Each control surface on the drone is moved by a pushrod below it. Design the lever that joins rod to surface, one part for all four surfaces, 240 a year.

Origin on the hinge axis, x aft, z up. The rod's ball must sit straight below the hinge at z -24, to match the servo's arm. The ball is 5 mm wide and is held against the lever's side by an M3 screw. The surface's underside is flat, from z -8.3 at x 5 to -4.7 at x 41. Its skin is 0.3 mm plastic over foam, with a wooden plug 16 mm across centred at x 32.

The fixed skin ahead ends at x -4, with its outside at z -10.7. The surface swings up to 25° either way and nothing may touch. The rod pushes and pulls with up to 83 N.

Foam under a thin skin cannot take a screw, so the lever is bonded, on a foot large enough for the rod's pull. The foot is 36 × 20 mm and 1.6 thick, and covers the wooden plug. The rod acts about 17 mm below it: 1.4 N·m, or some 0.3 MPa at the edge of the bond.

I print it in PA12, because the foot and blade come in one piece with no tool. The blade is 6 mm thick and about 29 mm long where it meets the foot, so it barely bends.

Its front edge starts 4 mm behind the hinge and slopes forward to the ball. A blade straight down from the hinge would strike the fixed skin at 25°. Round the ball's screw is a 9.6 mm eye with a 4 mm hole for a brass M3 insert, as the screw must hold through constant reversals.

The part in build123d (millimetres):

```python
"""Control horn."""

import math
from build123d import *

BOND = 0.12  # epoxy line between the surface's skin and the foot
EDGE = 1.2  # half the trailing edge
SURFACE_CHORD = 76
SURFACE_R = 8.8
HORN = 24


def surface_section(wall):
    """A control surface's round nose and straight flanks, about its hinge."""
    tail = SURFACE_CHORD - EDGE
    sine = (SURFACE_R - EDGE) / tail
    touch = [(x + (r - wall) * sine, (r - wall) * math.sqrt(1 - sine ** 2)) for x, r in ((0, SURFACE_R), (tail, EDGE))]
    (x0, z0), (x1, z1) = touch
    with BuildSketch() as section:
        with BuildLine():
            ThreePointArc((x0, -z0), (wall - SURFACE_R, 0), (x0, z0))
            Line((x0, z0), (x1, z1))
            ThreePointArc((x1, z1), (SURFACE_CHORD - wall, 0), (x1, -z1))
            Line((x1, -z1), (x0, -z0))
        make_face()
    return section.face()


HORN_WIDTH = 6

with BuildPart() as horn:
    with BuildSketch(Plane.XZ):
        Polygon((5, -7), (-4.2, 2 - HORN), (3.5, -HORN - 3), (34, -7), align=None)
        with Locations((0, -HORN)):
            Circle(4.8)
    extrude(amount=HORN_WIDTH / 2, both=True)
    with BuildSketch(Plane.XZ):
        add(surface_section(-BOND - 1.6))
        with Locations((23, -10)):
            Rectangle(36, 20, mode=Mode.INTERSECT)
    extrude(amount=10, both=True)
    with BuildSketch(Plane.XZ):
        add(surface_section(-BOND))
        with Locations((0, -HORN)):
            Circle(2)
    extrude(amount=12, both=True, mode=Mode.SUBTRACT)

result = horn.part
```
